This part holds a servo motor's stator and front bearing and bolts the motor to its machine. Millimetres, rearward from the mounting face, seen from the shaft end.
- Machine: 80 square, pilot 70 h7 × 3, four M6 bolts on a 90 circle, heads 10 wide behind the flange.
- Shaft seal 26 × 4. Bearing 42 × 12 from 6.8, behind a spring washer 2 high.
- Stator 76.06 × 45 from 23.3. Its windings and their insulator, 71.8 across, reach 16.2. Its tab, 3 wide at radius 33.9 to 35.7, reaches 12.8 at the bottom; two more like it, at the right and 60° left of the top, stay free.
- Rear shield at 87.5: spigot 76.26, O-ring 77 outside; M4 screws 35.6 up, 22.2 right, and every quarter turn.
- Socket on top, centred at 71.1: M2 screws 12.5 each side; M3 earth stud 2.3 left, 2.55 forward; block 13.8 × 4.5, centred 3 rearward, enters with three leads; a flat gasket, 19.5 × 16.1 outside, seals round stud and block.
- 631 N across the bearing; 8.4 N m; −20 to 95 °C; IP67.
- 50,000 a year.

Flange, pilot and both seats belong in one piece, so that no joint leaks or shifts between them. At 50,000 a year that means die casting in A380, with four side slides for the corners, then turning from both ends.

The bolts decide the body. Their heads reach in to 45 − 5 = 40 mm from the axis, so each corner is relieved to 39.6. The stator's seat is 76.00, which leaves 1.6 of wall there. The 0.06 interference holds the stator while it is cool. From 20 to 95 °C the aluminium outgrows the steel by 76 × 75 × 0.00001 = 0.057, nearly all of that, so adhesive must hold the stator when hot. A forked lug at the bottom takes the tab.

The front bearing's seat is 42.01, a sliding fit, so the spring washer can push the ring. Behind the stator the bore opens to 76.3 for the spigot, with a lead-in of 77.4, wider than the free O-ring. On top, two blind M2 bosses locate the socket, and a third, 3 high and faced bare, takes the earth stud beside the lead window.

The part in FreeCAD (millimetres):

```python
"""Housing, built with x up, y to the right and z rearward from the mounting face."""

import math
import FreeCAD as App
import Part
from FreeCAD import Vector

FRAME, FRAME_R, FRAME_BEVEL, FLANGE_T, FLANGE_BLEND = 80, 7, 0.6, 8, 0.5
BOLT_R, BOLT_D, BOLT_CHAMFER, BOLT_SEAT_D = 45, 6.6, 0.4, 10.5
PILOT_D, PILOT_H, PILOT_CHAMFER, PILOT_RELIEF = 69.98, 3, 0.7, 0.25
HALF = FRAME / 2
HOUSING_L = 87.5
LEDGE, DIAGONAL, DIAGONAL_BLEND = 25.8, 56, 3.5  # half the width of a side flat; x + y of the relief's diagonal; the radius between them
LEDGE_RUN_OUT = [(FLANGE_T, 24.9), (12, 25.35), (17, 25.7), (24, LEDGE)]
RECESS_R, RECESS_STEP_R, RECESS_FLOOR = 25, 23.5, 2.2
RIBS, RIB_W, RIB_TOP, ROOT_R = 12, 2, 0.8, 0.6
NOSE_R, NOSE_Z = 14.8, -1.5  # the hub that holds the oil seal
SEAL_D, SEAL_W, THROAT_D = 26, 4, 22
SEAL_WALL, FRONT_WALL, FRONT_HUB_R, FRONT_HUB_END, FRONT_RIBS = 4.4, 4.8, 24.3, 16, 8
FRONT_SEAT_D, STATOR_SEAT_D, MOUTH_D, MOUTH_LEAD_IN = 42.01, 76, 76.3, (77.4, 1.3)  # the lead-in is wider than the free O-ring
STATOR_RELIEF_L = 1.1  # the bore is relieved at the stator's shoulder
FORK_R, FORK_W, FORK_END, FORK_DEPTH = 34.4, 8, 14.4, 2.2  # the lug that clocks the stator
STOCK, FACE_STOCK = 0.5, 0.8  # on cast faces that are machined
SHIELD_SCREW = (35.6, 22.2)  # one of four, in a pinwheel
SHIELD_THREAD_L = 10
SHEET, SHEETS, STACK_Z = 0.5, 90, 23.3  # the rotor's sheets; both stacks are of one length
STACK_L = SHEET * SHEETS
STACK_END = STACK_Z + STACK_L
TAB_W = 3
POWER_Z = 71.1
WINDOW_HALF, WINDOW_SLOT, WINDOW_LANE = 7.05, (0.6, 5.4), (1, -2.8)  # a slot for the socket's cells, and a lane through which the contacts are drawn out
POWER_SCREWS = [(-12.5, 0), (12.5, 0)]
POWER_BOSS_D = 4
POWER_BOSS_H = 1.8
POWER_THREAD_L = 3.8
POWER_HOLE_L = 4.5
POWER_PITCH = 4.6
EARTH_AT = (-POWER_PITCH / 2, -2.55)
EARTH_BOSS_D = 6
EARTH_BOSS_H = 3

X, Z = Vector(1, 0, 0), Vector(0, 0, 1)


def polar(r, angle):
    return r * math.cos(math.radians(angle)), r * math.sin(math.radians(angle))


def swung(point, angle):
    """A point (x, y) or a corner (x, y, radius), turned about the origin."""
    c, s = polar(1, angle)
    return (point[0] * c - point[1] * s, point[0] * s + point[1] * c, *point[2:])


def quartered(points):
    """The points of one quadrant, repeated in all four."""
    return [swung(p, 90 * k) for k in range(4) for p in points]


def rounded_run(points, radii):
    """A closed wire of straight edges through the points, with an arc of the given radius at each corner."""
    corners = []
    for k, (p, r) in enumerate(zip(points, radii)):
        if not r:
            corners.append((p, None, p))
            continue
        a, b = (points[k - 1] - p).normalize(), (points[(k + 1) % len(points)] - p).normalize()
        half = math.acos(a.dot(b)) / 2
        corners.append((p + a * (r / math.tan(half)), p + (a + b).normalize() * (r / math.sin(half) - r), p + b * (r / math.tan(half))))
    edges = []
    for k, (start, middle, end) in enumerate(corners):
        if middle is not None:
            edges.append(Part.Arc(start, middle, end).toShape())
        edges.append(Part.LineSegment(end, corners[(k + 1) % len(corners)][0]).toShape())
    return Part.Wire(edges)


def at(z):
    return App.Placement(Vector(0, 0, z), App.Rotation())


def shape(corners, place):
    """A flat outline from corners (x, y) or (x, y, radius), counter-clockwise in its place."""
    if sum(a[0] * b[1] - a[1] * b[0] for a, b in zip(corners, [*corners[1:], corners[0]])) < 0:
        corners = corners[::-1]
    return rounded_run([place.multVec(Vector(c[0], c[1], 0)) for c in corners], [c[2] if len(c) > 2 else 0 for c in corners])


def revolved(corners):
    """Half a section (radius, z), revolved about z."""
    upright = App.Placement(Vector(0, 0, 0), App.Rotation(X, 90))
    return Part.Face(shape(corners, upright)).revolve(Vector(0, 0, 0), Z, 360)


def inset(corners, by):
    """A counter-clockwise outline with each side moved inward."""
    out = []
    for before, c, after in zip([corners[-1], *corners], corners, [*corners[1:], corners[0]]):
        a, b = Vector(c[0] - before[0], c[1] - before[1], 0).normalize(), Vector(after[0] - c[0], after[1] - c[1], 0).normalize()
        shift = Vector(-a.y - b.y, a.x + b.x, 0) * (by / (1 + a.dot(b)))
        out.append((c[0] + shift.x, c[1] + shift.y, *[max(r - math.copysign(1, a.cross(b).z) * by, min(r, 0.5)) for r in c[2:]]))
    return out


def drafted(corners, z0, z1, angle=1, place=App.Placement()):
    """A prism that narrows from z0 to z1."""
    narrow = inset(corners, abs(z1 - z0) * math.tan(math.radians(angle)))
    return Part.makeLoft([shape(corners, place * at(z0)), shape(narrow, place * at(z1))], True, True)


def oblong(size, r, x=0, y=0):
    return [(x + i * size[0] / 2, y + j * size[1] / 2, r) for i, j in ((1, -1), (1, 1), (-1, 1), (-1, -1))]


def tap_hole(d, pitch, length, mouth, way):
    """Half section of a blind tapped hole: countersink, thread, the drill's run-on and its point."""
    core, drilled = (d - pitch) / 2, length + 2 * pitch
    return [(r, mouth + way * z) for r, z in ((0, 0), (d / 2 + 0.2, 0), (d / 2, 0.2), (d / 2, length), (core, length), (core, drilled), (0, drilled + core * math.tan(math.radians(20))))]


def ring(solid, count, start=0):
    """Copies of a solid, evenly spaced about z."""
    return [solid.rotated(Vector(0, 0, 0), Z, start + 360 / count * k) for k in range(count)]


def fuse_with_roots(body, ribs):
    """Join ribs to the body, with a fillet wherever their faces meet."""
    joined = body.fuse(ribs)
    rib_faces = Part.Compound([f for rib in ribs for f in rib.Faces])
    rib_edges = Part.Compound([e for rib in ribs for e in rib.Edges])
    roots = []
    for e in joined.Edges:
        if e.Degenerated:
            continue
        point = Part.Vertex(e.valueAt(e.FirstParameter + 0.4 * (e.LastParameter - e.FirstParameter)))
        if point.distToShape(rib_faces)[0] < 1e-3 and point.distToShape(rib_edges)[0] > 1e-3:
            roots.append(e)
    return joined.makeFillet(ROOT_R, roots)


BOLTS = [polar(BOLT_R, 45 + 90 * k) for k in range(4)]
SHIELD_SCREWS = quartered([SHIELD_SCREW])
POWER_SEAT = App.Placement(Vector(HALF, 0, POWER_Z), App.Rotation(Vector(1, 1, 1), 120))  # its x along y, its y along z


def on_seat(point, height=0):
    return POWER_SEAT.multVec(Vector(point[0], point[1], height))


def corner_relief(ledge):
    """What is missing from one corner of the body; its walls have draft for the side slides."""
    root = ledge + 0.2
    side = [(HALF + 1, ledge - 7), (HALF - 0.2, ledge - 0.2, 1), (DIAGONAL - root, root, DIAGONAL_BLEND)]
    return [*side, *[(y, x, *r) for x, y, *r in side[::-1]], (HALF + 1, HALF + 1)]


HOUSING_ROOM = [(0, SEAL_WALL), (16.6, SEAL_WALL, 0.5), (17.2, FRONT_WALL + 0.4), (FRONT_SEAT_D / 2 - 0.8, FRONT_WALL + 0.4, 0.8), (FRONT_SEAT_D / 2 - 0.3, FRONT_HUB_END), (FRONT_HUB_R, FRONT_HUB_END, 0.8),
                (FRONT_HUB_R + 1.8, 2.6, 1.5), (36.3, 2.6, 1.5), (36.9, STACK_Z + 0.4), (37.15, STACK_Z + 0.4), (37.9, HOUSING_L + STOCK), (0, HOUSING_L + STOCK)]
POWER_WINDOW = [(x, y, 1.5) for x, y in ((WINDOW_HALF, WINDOW_LANE[1]), (WINDOW_HALF, WINDOW_SLOT[1]), (-WINDOW_HALF, WINDOW_SLOT[1]), (-WINDOW_HALF, WINDOW_SLOT[0]),
                                         (WINDOW_LANE[0], WINDOW_SLOT[0]), WINDOW_LANE)]


def housing_casting():
    # Square bar with a bevelled front edge
    outline = oblong((FRAME, FRAME), FRAME_R)
    casting = Part.Face(shape(outline, at(-FACE_STOCK))).extrude(Vector(0, 0, HOUSING_L + STOCK + FACE_STOCK))
    casting = casting.makeChamfer(FRAME_BEVEL + FACE_STOCK, min(casting.Faces, key=lambda f: f.CenterOfMass.z).Edges)
    # Corner reliefs; the back of the flange leans, so that the slides come free
    back = App.Placement(Vector(*polar(50, 45), FLANGE_T + 0.1), App.Rotation(Z, Vector(0.02, 0.02, 1)))
    behind = Part.makeBox(200, 200, 20, Vector(-100, -100, 0)).transformed(back.toMatrix())
    ear = Part.Face(shape(outline, at(FRAME_BEVEL))).extrude(Vector(0, 0, 2 * FLANGE_T)).cut(behind)
    ear = ear.makeFillet(FLANGE_BLEND, max(ear.Faces, key=lambda f: f.CenterOfMass.z).Edges)
    levels = [(FLANGE_T - 1, LEDGE_RUN_OUT[0][1] - 0.1), *LEDGE_RUN_OUT[1:], (HOUSING_L + 1, LEDGE)]
    relief = Part.makeLoft([shape(corner_relief(ledge), at(z)) for z, ledge in levels], True, True).cut(ear)
    for corner in ring(relief, 4):
        casting = casting.cut(corner)
    # Pilot, with the ribbed recess and the seal's hub
    casting = casting.fuse(revolved([(0, -PILOT_H), (PILOT_D / 2 + 0.3, -PILOT_H), (PILOT_D / 2 + 0.5, 0), (0, 0)])).removeSplitter()
    casting = casting.cut(revolved([(0, -PILOT_H), (RECESS_R + 0.7, -PILOT_H), (RECESS_R, -2.3), (RECESS_STEP_R, -2.2), (RECESS_STEP_R - 0.35, RECESS_FLOOR, 0.8),
                                    (NOSE_R + 0.3, RECESS_FLOOR, 0.8), (NOSE_R, NOSE_Z, 0.4), (SEAL_D / 2 - 0.3, NOSE_Z), (SEAL_D / 2 - 0.6, NOSE_Z + SEAL_W - 0.4),
                                    (THROAT_D / 2 - 0.3, NOSE_Z + SEAL_W - 0.4), (THROAT_D / 2 - 0.5, SEAL_WALL), (0, SEAL_WALL)]))
    rib = drafted(oblong((RECESS_STEP_R - NOSE_R + 1.6, RIB_W + 0.2), 0, (NOSE_R + RECESS_STEP_R) / 2), RECESS_FLOOR + 0.3, RIB_TOP, 5)
    casting = fuse_with_roots(casting, ring(rib, RIBS))
    # The room for stator and bearing, and ribs from the hub to the wall
    casting = casting.cut(revolved(HOUSING_ROOM))
    draft = 11 * math.tan(math.radians(2))
    rib = Part.makeWedge(-7.5, 0, -1.5, draft - 1.5, draft - 7.5, 7.5, 11, 1.5, 1.5 - draft, 7.5 - draft)
    rib.rotate(Vector(0, 0, 0), X, 90)
    rib.translate(Vector(30.7, 0, 2))
    casting = fuse_with_roots(casting, ring(rib, FRONT_RIBS, 180 / FRONT_RIBS))
    # A forked lug at the bottom takes a tab of the stator, and so clocks it
    casting = casting.fuse(drafted(oblong((4, FORK_W), 0.8, -FORK_R - 1.6), 2, FORK_END, 2))
    casting = casting.cut(drafted(oblong((3.2, TAB_W + 0.3), 0.5, -FORK_R - 0.4), FORK_END, FORK_END - FORK_DEPTH, 4))
    # Window for the leads, and the bosses for the socket and the earth pin
    bosses = [Part.makeCone(EARTH_BOSS_D / 2 + 0.08, EARTH_BOSS_D / 2, EARTH_BOSS_H + 0.3, on_seat(EARTH_AT), X)]
    for p in POWER_SCREWS:
        bosses.append(Part.makeCone(POWER_BOSS_D / 2 + 0.05, POWER_BOSS_D / 2, POWER_BOSS_H, on_seat(p), X))
    casting = casting.fuse(bosses)
    casting = casting.cut(drafted(POWER_WINDOW, 0, -3.9, 3, POWER_SEAT))
    # Cored leads for the bolt holes and the shield screws
    for x, y in BOLTS:
        casting = casting.cut(Part.makeCone(2.95, 2.55, FLANGE_T - 1, Vector(x, y, -FACE_STOCK)))
    for x, y in SHIELD_SCREWS:
        casting = casting.cut(Part.makeCone(1.25, 1.55, 7, Vector(x, y, HOUSING_L + STOCK - 7)))
    return casting


PILOT_PROFILE = [(PILOT_D / 2 - PILOT_CHAMFER, -PILOT_H), (PILOT_D / 2, PILOT_CHAMFER - PILOT_H), (PILOT_D / 2, -1.3), (PILOT_D / 2 - PILOT_RELIEF, -0.7), (PILOT_D / 2 - PILOT_RELIEF, 0, 0.4), (56, 0)]
SEAL_PROFILE = [(SEAL_D / 2 + 0.3, NOSE_Z), (SEAL_D / 2, NOSE_Z + 0.5), (SEAL_D / 2, NOSE_Z + SEAL_W), (THROAT_D / 2, NOSE_Z + SEAL_W), (THROAT_D / 2, FRONT_WALL + 1)]
STATOR_PROFILE = [(MOUTH_LEAD_IN[0] / 2, HOUSING_L), (MOUTH_D / 2, HOUSING_L - MOUTH_LEAD_IN[1]), (MOUTH_D / 2, STACK_END + 1.5), (STATOR_SEAT_D / 2, STACK_END + 0.5),
                  (STATOR_SEAT_D / 2, STACK_Z + STATOR_RELIEF_L), (STATOR_SEAT_D / 2 + 0.25, STACK_Z + 0.5), (STATOR_SEAT_D / 2 + 0.25, STACK_Z, 0.4), (36, STACK_Z)]
FRONT_SEAT_PROFILE = [(FRONT_SEAT_D / 2 + 0.4, FRONT_HUB_END), (FRONT_SEAT_D / 2, FRONT_HUB_END - 0.6), (FRONT_SEAT_D / 2, FRONT_WALL), (16.2, FRONT_WALL)]

housing = housing_casting()
housing = housing.cut(revolved([*PILOT_PROFILE, (56, -PILOT_H)]))
for bore in (SEAL_PROFILE, STATOR_PROFILE, FRONT_SEAT_PROFILE):
    housing = housing.cut(revolved([*bore, (0, bore[-1][1]), (0, bore[0][1])]))
housing = housing.cut(Part.makeBox(FRAME + 20, FRAME + 20, 10, Vector(-HALF - 10, -HALF - 10, HOUSING_L)))
# Bolt holes, chamfered in front and spot-faced behind
bolt_hole = revolved([(0, 0), (BOLT_D / 2 + BOLT_CHAMFER, 0), (BOLT_D / 2, BOLT_CHAMFER), (BOLT_D / 2, FLANGE_T), (BOLT_SEAT_D / 2, FLANGE_T),
                      (BOLT_SEAT_D / 2, FLANGE_T + 1), (0, FLANGE_T + 1)])
for x, y in BOLTS:
    housing = housing.cut(bolt_hole.translated(Vector(x, y, 0)))
shield_hole = revolved(tap_hole(4, 0.7, SHIELD_THREAD_L, HOUSING_L, -1))
for x, y in SHIELD_SCREWS:
    housing = housing.cut(shield_hole.translated(Vector(x, y, 0)))
for p in POWER_SCREWS:
    housing = housing.cut(Part.makeCylinder(1, POWER_THREAD_L, on_seat(p, POWER_BOSS_H), -X))
    housing = housing.cut(Part.makeCylinder(0.8, POWER_HOLE_L, on_seat(p, POWER_BOSS_H), -X))
# The earth boss is faced bright and tapped M3, inside the gasket
earth = on_seat(EARTH_AT, EARTH_BOSS_H)
housing = housing.cut(Part.makeCylinder(EARTH_BOSS_D / 2 + 0.25, 1, earth, X))
housing = housing.cut(Part.makeCylinder(1.5, EARTH_BOSS_H + 3, earth, -X))
housing = housing.cut(Part.makeCone(1.7, 1.5, 0.2, earth, -X))

result = housing
Part.show(result)
```
